Please design the insulation between the copper and the iron in one stator slot of a 300 W drum motor.

The slot runs 120 mm through the core. Measured from the motor's axis, it starts at 27 mm, where it is 4.4 mm wide, widens to about 6.6 mm and ends in a round bottom at 39 mm. Its area is 65 mm². A second piece of insulation closes the slot from the bore side and lies inside this one's legs, so leave that side open.

Each slot takes 140 wires of 0.5 mm, drawn in from the bore. The winding has 230 V a phase, on mains of up to 400 V. Where the wires leave the core they need at least 3 mm of surface between copper and iron. The winding may reach an estimated 120 °C, and a switch cuts out at 130 °C. Everything runs in oil and is varnished in place.

There are 24 slots in a motor, so 72,000 a year.

The liner is a U of 0.2 mm polyester film, a class F laminate, that follows the slot's two sides and round bottom. Its legs end at 27 mm from the axis, level with the start of the slot, and leave the bore side open for the wires and the closing piece. Class F is good for 155 °C, 25 °C above the switch. Plain polyester film is rated for 130 °C at most, which leaves nothing for a spot in the winding that is hotter than the switch.

Thin film matters because the slot is small. The U takes about 27.6 × 0.2 = 5.5 mm² of the 65, while 140 wires need 140 × 0.196 = 27.5 mm² of bare copper. Copper fills under half the slot, and the wires can still be drawn in.

It is 128 mm long, so 4 mm stands out at each end of the core. That gives the 3 mm of surface asked for, with 1 mm left for a liner that sits off centre.

The blank is a plain rectangle. At 72,000 a year it is cut on a steel-rule die and formed hot, so that it keeps its U shape when it is slid in.

CAD program (build123d, mm):

```python
"""Slot liner."""

from math import cos, radians, sin, tan
from build123d import *

FILM = 0.2
STACK = 120
SLOTS = 24
TOOTH = 2.7
SLOT_TOP = 27
SLOT_BOTTOM = 39
LINER_OUT = 4
SLOT_HALF = 180 / SLOTS  # the teeth have parallel sides
LEAN = radians(SLOT_HALF)
SLOT_CENTRE = (SLOT_BOTTOM + TOOTH / 2) / (1 + sin(LEAN))


def slot_r(centre):
    return centre * sin(LEAN) - TOOTH / 2


def slot(inset=0, centre=SLOT_CENTRE, end=SLOT_TOP):
    """The room between two teeth: round about centre, and cut square at end."""
    r = slot_r(centre) - inset
    side = centre - r * sin(LEAN), r * cos(LEAN)
    top = end, side[1] - (side[0] - end) * tan(LEAN)
    with BuildSketch() as room:
        with BuildLine():
            Polyline(side, top, (top[0], -top[1]), (side[0], -side[1]))
            ThreePointArc(side, (centre + (r if end < centre else -r), 0), (side[0], -side[1]))
        make_face()
    return room.sketch


def slot_film(inset, *shape):
    with BuildPart() as film:
        with BuildSketch(Plane.XY.offset(-LINER_OUT)):
            add(slot(inset, *shape))
            add(slot(inset + FILM, *shape), mode=Mode.SUBTRACT)
        extrude(amount=STACK + 2 * LINER_OUT)
    return film.part


result = slot_film(0)
```
